- Purpose: drive a kayak or board from inside a duct, with 294 N ahead at rest in the water.
- Motor: 2,800 to 3,150 rpm at up to 5.8 N m; 7.2 N m for 20 s. It also runs astern.
- Rotation: clockwise for ahead, seen from behind.

Positions are from the hub's front face, plus aft.

- Shaft: stainless, 9.945 mm across to +33, then a relief and an M8 thread from +36. A 19 mm nut clamps the hub from behind.
- Drive pin: 3 mm across, 14 long, crosswise at +2. A 19 mm stainless washer lies against the front face.
- Duct: 122 mm bore from +7 to +62; the propeller is drawn out aft through it.
- Three rods cross ahead, reaching +5 near the duct.
- Sea water, sand and stones. It must not corrode against the stainless parts.
- 500 a year, with spares; the shape may change after thrust tests.

A shape that may still change shouldn't be tied to a mould, so it is milled from a turned 6061-T6 disc, from the front and then from the rear. Hard anodising all over, bore and slot included, insulates it from the stainless parts.

- Four blades, 119 mm across, leave 1.5 mm to the duct. The pitch is about 135 mm.
- Seen along the axis, each blade fills at most about 60° of its 90°. Blades don't overlap, so a three-axis mill reaches both faces.
- Thickness falls from about 4.4 mm near the hub to 1.6 at the tip, with R4.1 at the roots. Thrust and torque together press about 63 N square to a blade's root section, 30 mm out, which bends it with some 45 MPa.
- The hub is 19 mm across and 38 long, so the nut clamps it before reaching the end of the thread.
- A slot 3.1 mm wide and 4 deep in the front face takes the pin. It drives both ways and lets the propeller slide off aft.

The model, in CadQuery:

```python
"""Propeller. Right-handed; origin at the middle of the blades."""

import cadquery as cq
from math import atan2, cos, hypot, pi, sin

LEAD_IN = 0.5
SEAT_D = 10
PROP_D, BLADES, BLADE_AT = 119, 4, 212
HUB_D, HUB_AT, HUB_END_AT = 19, 188, 226
BLADE_ROWS = [
    (4, 2.0, 10.6, 4.6, 1.2),
    (12, 5.4, 10.9, 4.4, 1.3),
    (20, 11.0, 11.3, 3.8, 1.2),
    (30, 16.4, 11.3, 3.1, 1.1),
    (40, 19.4, 10.3, 2.5, 0.8),
    (50, 20.7, 9.1, 2.0, 0.5),
    (61, 20.4, 7.7, 1.6, 0.3),
]
BLADE_EDGE_R, ROOT_R = 0.5, 4.1
PIN_SLOT_L, PIN_SLOT_W, PIN_SLOT_R, PIN_SLOT_DEPTH = 15.6, 3.1, 1.1, 4
HUB_Z = (HUB_AT - BLADE_AT, HUB_END_AT - BLADE_AT)


def edge_point(center_x, angle):
    """A point on the round edge centred at center_x."""
    return (center_x + BLADE_EDGE_R * cos(angle), BLADE_EDGE_R * sin(angle))


def blade_section(x, width, depth, thickness, camber):
    """A cambered section with round edges; its back faces the nose."""
    chord, back, face = hypot(width, depth), -camber - thickness / 2, -camber + thickness / 2
    back_slope = 2 * atan2(-back - BLADE_EDGE_R, chord)
    face_slope = 2 * atan2(face - BLADE_EDGE_R, chord)
    middle = (back_slope - face_slope) / 2
    trailing = [edge_point(chord, a) for a in (back_slope - pi / 2, middle, pi / 2 - face_slope)]
    leading = [edge_point(-chord, a) for a in (face_slope + pi / 2, pi - middle, 3 * pi / 2 - back_slope)]
    return (
        cq.Workplane(cq.Plane(origin=(x, 0, 0), xDir=(0, width, depth), normal=(1, 0, 0)))
        .moveTo(*trailing[0])
        .threePointArc(trailing[1], trailing[2])
        .spline(
            [(0, face), leading[0]],
            tangents=[(-cos(face_slope), sin(face_slope)), (-cos(face_slope), -sin(face_slope))],
            includeCurrent=True,
        )
        .threePointArc(leading[1], leading[2])
        .spline(
            [(0, back), trailing[0]],
            tangents=[(cos(back_slope), -sin(back_slope)), (cos(back_slope), sin(back_slope))],
            includeCurrent=True,
        )
        .wire()
        .val()
    )


def is_root(edge):
    """True for the edges where a blade meets the hub."""
    middle = edge.positionAt(0.5)
    return edge.geomType() == "BSPLINE" and abs(hypot(middle.x, middle.y) - HUB_D / 2) < 0.01


tip = cq.Workplane("XY").cylinder(PROP_D, PROP_D / 2).rotate((0, 0, 0), (0, 0, 1), 180)
blade = cq.Workplane(obj=cq.Solid.makeLoft([blade_section(*row) for row in BLADE_ROWS])).intersect(tip)
blades = (
    cq.Workplane("XY")
    .polarArray(0, 0, 360, BLADES)
    .eachpoint(lambda loc: blade.val().moved(loc))
)

propeller = (
    cq.Workplane("XY")
    .cylinder(3 * HUB_D, HUB_D / 2)
    .rotate((0, 0, 0), (0, 0, 1), 180 / BLADES)
    .union(blades)
)
propeller = propeller.edges().filter(is_root).fillet(ROOT_R)
propeller = propeller.intersect(
    cq.Workplane("XY", origin=(0, 0, HUB_Z[0]))
    .rect(2 * PROP_D, 2 * PROP_D)
    .extrude(HUB_Z[1] - HUB_Z[0])
)
propeller = (
    propeller.faces("<Z")
    .workplane(origin=(0, 0, HUB_Z[0]))
    .cskHole(SEAT_D, SEAT_D + 2 * LEAD_IN, 90)
)

# the drive pin lies in this slot
pin_slot = (
    cq.Workplane("XY", origin=(0, 0, HUB_Z[0]))
    .rect(PIN_SLOT_L, PIN_SLOT_W)
    .extrude(PIN_SLOT_DEPTH)
    .edges("|Z")
    .fillet(PIN_SLOT_R)
)

result = propeller.cut(pin_slot)
```
